- Shields the pressure sensor that a toy quadcopter holds its height by. Gusts from the rotors and light must stay out; slow changes of air pressure must get in.
- Datum: the circuit board's top face, at the sensor's middle.
- Above: a plastic ring on the shell, 3.4 mm inside and 5.4 mm outside, whose foot ends 2.1 mm over the board when the shell is closed.
- It is fixed to the board before the shell goes on, and nothing may cover the sensor's port.
- The shell is opened now and then to change a propeller, so it has to recover its height.
- 200,000 are needed each year.

Open-cell foam lets still air through and breaks up gusts, and in black it is opaque enough when squeezed; pale foam would let light through. It is die-cut from sheet, which needs only a simple outline: a 5 mm square with corners of 0.8 mm radius.

The sheet is 3.0 mm thick. The ring presses it to 2.1 mm, a squeeze of 30 %, which closes the rim against the board and takes up the scatter in the stack. The shell closes the ring on top, so air reaches the port only through the squeezed rim, whose cells stay open at 30 %. Inside the ring the foam is left looser. Glue goes on the rim only, so that none gets onto the port.

The part in build123d (millimetres):

```python
"""Barometer pad. Open-cell foam, squeezed between the flight board and a ring under the deck."""

from build123d import *

PAD = 5.0
PAD_R = 0.8
PAD_T = 3.0
width = PAD
length = PAD
thickness = PAD_T

with BuildPart() as pad:
    with BuildSketch():
        RectangleRounded(width, length, PAD_R)
    extrude(amount=thickness)

result = pad.part
```
